We need the anchor plate that ties a desk-top robot arm to its desk, 120 a year. The origin is the base's vertical axis. Four M6 bolts come up from the desk at (±80, ±70). A pedestal of 92 mm diameter stands on the plate, held by four M4 screws from below on an 84 mm circle at 45°, and puts up to 62 N m of tipping moment on it in any direction. Circuit boards stand on M2.5 posts at x 51.5 and 100.5, y ±29, and at x -51.5 and -100.5, y ±58. The plate lies in a tray pocket 212 mm wide, from y -101 to 91, with corners of 32 mm radius, and must clear 10 mm bosses at (±50, 85) and (±50, -95). A 66 mm service opening on the axis stays free.

Since the bolts hold the arm, this plate needs strength between pedestal and bolts but no weight. I cut it by laser from 8 mm 6061 as a cross and leave out the rest.

The worst case is a moment along one diagonal, which pulls one bolt with 62 / 0.213 = 290 N. The bolt is 60 mm outside the pedestal, so the arm sees 17.5 N m. At 40 x 8 mm that is 41 MPa, against about 240 at yield.

The 8 mm also give the M6 threads more than one diameter of length, so the bolts need no nuts. Bars 14 mm wide carry the board posts where the arms do not reach. The outline ends at 208 x 158 mm, and the arms clear the nearest bosses by 6 mm. Holes are drilled and tapped in a jig.

The part in FreeCAD (millimetres):

```python
"""Ballast."""

import math
import FreeCAD as App
import Part
from FreeCAD import Vector

CLEAR = {2: 2.4, 2.5: 2.9, 3: 3.4, 4: 4.5, 5: 5.5, 6: 6.6}  # ISO 273
UP = Vector(0, 0, 1)
FOUR = range(45, 360, 90)
DESK_BOLTS = [(x, y) for x in (-80, 80) for y in (-70, 70)]
BALLAST_W, BALLAST_D, BALLAST_R, BALLAST_T, SERVICE_EYE = 208, 158, 18, 8, 66  # the drive board of the arm's first joint is changed from below, through the eye
BALLAST_HUB, BALLAST_ARM, BALLAST_BAR, BALLAST_FILLET = 100, 40, 14, 3
PEDESTAL_PCD = 84
BOARD_X = 76
BOARD_SIZE = (56, 96, 1.6)
BOARD_HOLES = [(x, y) for x in (-24.5, 24.5) for y in (-29, 29)]
POWER_HOLES = [(x, y) for x in (-24.5, 24.5) for y in (-58, 58)]


def polar(r, angle):
    return r * math.cos(math.radians(angle)), r * math.sin(math.radians(angle))


def circle_of(d, angles):
    return [polar(d / 2, a) for a in angles]


def bores(d, points):
    """The solids that these holes take out of a piece."""
    return [Part.makeCylinder(d / 2, BALLAST_T, Vector(x, y, 0)) for x, y in points]


def pedestal_feet():
    return circle_of(PEDESTAL_PCD, FOUR)


def board_posts(side):
    return [(side * BOARD_X + x, y) for x, y in (BOARD_HOLES if side > 0 else POWER_HOLES)]


def centred_box(length, width, x=0, y=0):
    return Part.makeBox(length, width, BALLAST_T, Vector(x - length / 2, y - width / 2, 0))


def upright_edges(shape):
    return [e for e in shape.Edges if e.BoundBox.ZLength > BALLAST_T / 2]


def ballast_body():
    """A cross from the pedestal to the desk bolts, with a bar under each pair of the boards' posts."""
    hub = Part.makeCylinder(BALLAST_HUB / 2, BALLAST_T)
    hub.rotate(Vector(0, 0, 0), UP, 45)  # keeps the cylinder's seam inside an arm
    limbs = []
    for x, y in DESK_BOLTS[:2]:
        arm = centred_box(2 * BALLAST_W, BALLAST_ARM)
        arm.rotate(Vector(0, 0, 0), UP, math.degrees(math.atan(y / x)))
        limbs.append(arm)
    for side in (1, -1):
        for _, y in board_posts(side)[:2]:
            limbs.append(centred_box(BOARD_SIZE[0], BALLAST_BAR, side * BOARD_X, y))
    body = hub.multiFuse(limbs).removeSplitter()

    plate = centred_box(BALLAST_W, BALLAST_D)
    plate = plate.makeFillet(BALLAST_R, upright_edges(plate))
    body = body.common(plate).removeSplitter()

    corners = [e for e in upright_edges(body)
               if abs(e.CenterOfMass.x) < BOARD_X and abs(e.CenterOfMass.y) < BALLAST_HUB / 2]
    body = body.makeFillet(BALLAST_FILLET, corners)
    return body.cut(Part.makeCylinder(SERVICE_EYE / 2, BALLAST_T))


def ballast_holes():
    return (bores(6, DESK_BOLTS) + bores(CLEAR[4], pedestal_feet())
            + bores(2.5, board_posts(1) + board_posts(-1)))


result = ballast_body().cut(ballast_holes()).removeSplitter()
Part.show(result)
```
